Pins 1, 3 and 7 of an RJ45 jack each need a spring contact that joins the plug's blade to the circuit board, carries 1.5 A, presses with at least 1 N and takes no set at 2.1 N. With y from the jack's front and z from the board's top, the arm's tip lies in a groove 0.65 wide under a roof at z 9.4, which it meets at y 9.1, and a plug presses the arm 0.4 mm down from there; the tail passes a 0.6 mm hole in a carrier 1.2 high and a 1.0 mm hole in the 1.6 mm board, both at y 10.4, and the well between them starts at y 2.1. Neighbours stand 1.02 to each side and run back at up to z 2.85, and to limit crosstalk this one must pass at another height. Yearly need: 3.6 million.

A straight arm from the tail would be too short to be soft, so the contact is a hairpin. It leaves the board at y 10.4, runs forward to y 2.4, turns back and rises to the tip, at 25 degrees once it lies under the roof. That gives an arm 6.2 mm long.

It is stamped from phosphor bronze, 0.5 x 0.5 mm, and gold plated for the plug's blade. Even with 2.1 N at the very tip, 6.45 mm from the bend, the stress is 2.1 x 6.45 / 0.0208 = 650 MPa, so the strip must be spring-hard.

The model shows the contact free, as it is bent. Its hairpin is 1.7 degrees wider than in place, so that the free arm rises at 26.7 degrees and its tip stands 0.18 mm higher than the roof, which presses it down and so preloads it. The plug then works against 0.4 + 0.18 = 0.58 mm of spring, which gives 1.6 N, or 1 to 2.1 N over the tolerances. Bent to the shape that it has in place, the contact would have no preload. It would lose nearly a third of the 1.6 N, about 0.5 N, and the weakest would press with only some 0.5 N instead of 1 N.

A hairpin radius of 1.3 mm puts the return leg at z 3.3 to 3.8, which is 0.48 mm above the neighbours' legs. The knee above the tail has a 1 mm radius, twice the thickness, to bend without cracks. Both ends are pointed: the tail to enter carrier and board, the tip to find its groove. The tail ends 1.2 mm below the board for solder.

The model, in CadQuery:

```python
"""Long contact, drawn free; the housing's roof presses its arm from 26.7 down to 25 degrees."""

from math import cos, radians, sin
import cadquery as cq

CONTACT_W, CONTACT_T, CONTACT_R, POINT = 0.5, 0.5, 1, 0.15
HAIRPIN_Y, TIP_Y, TIP_Z, ARM_ANGLE = 2.4, 9.1, 9.4, 25  # in place, under the roof
HIGH_R, HIGH_FREE = 1.3, 1.7  # the hairpin's radius in place, and degrees that it stands wider when free
ROW_Y, ROW_PITCH, TAIL_L = 6.8, 1.2, 2.8
ROW_YS = [ROW_Y + i * ROW_PITCH for i in range(4)]
LONG = (HIGH_R, HIGH_FREE, ROW_YS[3])


def make_contact(radius, free, tail_y):
    """A bent strip from the tail to the tip of the arm; both ends are pointed."""
    outer, slope, knee = radius + CONTACT_T, radians(ARM_ANGLE), CONTACT_R + CONTACT_T
    reach = TIP_Y - HAIRPIN_Y - outer
    leg_top = TIP_Z - (reach * sin(slope) + outer) / cos(slope) - radius
    front, back = tail_y - CONTACT_T / 2, tail_y + CONTACT_T / 2
    arm, bend_y = (reach + outer * sin(slope)) / cos(slope), HAIRPIN_Y + outer
    # From here on the contact is free: its hairpin opens, and the strip in it keeps its length
    radius = (radius + CONTACT_T / 2) * (180 - ARM_ANGLE) / (180 - ARM_ANGLE - free) - CONTACT_T / 2
    outer, slope = radius + CONTACT_T, radians(ARM_ANGLE + free)
    bend_z = leg_top + radius  # with bend_y, the centre of the hairpin
    tip_y = bend_y - outer * sin(slope) + arm * cos(slope)
    tip_z = bend_z + outer * cos(slope) + arm * sin(slope)
    return (
        cq.Workplane("YZ")
        .moveTo(back, -TAIL_L)
        .lineTo(back, leg_top - knee)
        .tangentArcPoint((back - knee, leg_top), relative=False)
        .lineTo(bend_y, leg_top)
        .threePointArc(
            (bend_y - radius, bend_z),
            (bend_y - radius * sin(slope), bend_z + radius * cos(slope)),
        )
        .lineTo(tip_y + CONTACT_T * sin(slope), tip_z - CONTACT_T * cos(slope))
        .lineTo(tip_y, tip_z)
        .lineTo(bend_y - outer * sin(slope), bend_z + outer * cos(slope))
        .threePointArc((bend_y - outer, bend_z), (bend_y, bend_z - outer))
        .lineTo(back - knee, leg_top - CONTACT_T)
        .tangentArcPoint((front, leg_top - knee), relative=False)
        .lineTo(front, -TAIL_L)
        .close()
        .extrude(CONTACT_W / 2, both=True)
        .faces("<Z or >Z")
        .edges("not |X")
        .chamfer(POINT)
    )


result = make_contact(*LONG)
```
